The propeller of a small quadcopter turns on this shaft, with a plastic gear pressed on below and a plastic sleeve pressed on above. Heights in mm from the floor of the gear's bore.

- Gear: blind bore of 2.02, mouth at 3.35.
- Two oil-impregnated bronze bushes, bore 2.00, at 3.5 to 6.0 and 12.5 to 14.5.
- Sleeve: blind bore of 1.72, from 18.35 to its floor at 25.5.
- Both are pressed on until the shaft meets their floors. This sets the end float.
- The gear goes on first; then the shaft is pushed up through both bushes.
- Torque up to 6 mN·m, 6,800 rpm, and an upward pull of 0.45 N.
- Neither press may slip, though both are in plastic.
- Dry indoor and outdoor use. 800,000 a year.

Torque hardly matters: 6 N·mm on the 1.8 mm end gives about 5 MPa. Running fit, grip and assembly decide the shape.

The journal is 1.96 mm, which leaves 0.04 mm in the bushes for oil. It is hardened and then ground, because bronze wears quickly against a soft or rough shaft. Stainless steel 420 hardens and needs no plating.

The two ends differ because of the way in. The upper end has to pass the bushes, so it is reduced to 1.8 mm over 7 mm. The lower end never passes them and can be larger than their bore, at 2.1 mm over 3 mm. Both are knurled, so that they bite into the plastic, and chamfered by 0.3 mm to start straight.

At 800,000 a year, turning would waste time and metal. The blank is cut from wire and its end reduced in a header.

CAD program (CadQuery, mm):

```python
"""Rotor shaft."""

import cadquery as cq

SHAFT_D = 1.96
SHAFT_LENGTH = 25.5
SEAT_D, SEAT_LENGTH, STUB_D, STUB_LENGTH = 2.1, 3, 1.8, 7  # the shaft's ends; the stub's knurl passes through the bushes


def turned(profile):
    """A body of revolution about z from (diameter, z) points."""
    return (
        cq.Workplane("XZ")
        .polyline([(d / 2, z) for d, z in profile])
        .close()
        .revolve(360, (0, 0), (0, 1))
    )


SHAFT_CHAMFER = 0.3
STUB_Z = SHAFT_LENGTH - STUB_LENGTH


def shaft_profile(journal):
    """(diameter, z) from the gear's seat to the sleeve's stub; both are knurled, and drawn plain"""
    return [(0, 0), (SEAT_D - 2 * SHAFT_CHAMFER, 0), (SEAT_D, SHAFT_CHAMFER), (SEAT_D, SEAT_LENGTH), (journal, SEAT_LENGTH), (journal, STUB_Z - SHAFT_CHAMFER),
            (STUB_D, STUB_Z), (STUB_D, SHAFT_LENGTH - SHAFT_CHAMFER), (STUB_D - 2 * SHAFT_CHAMFER, SHAFT_LENGTH), (0, SHAFT_LENGTH)]


result = turned(shaft_profile(SHAFT_D))
```
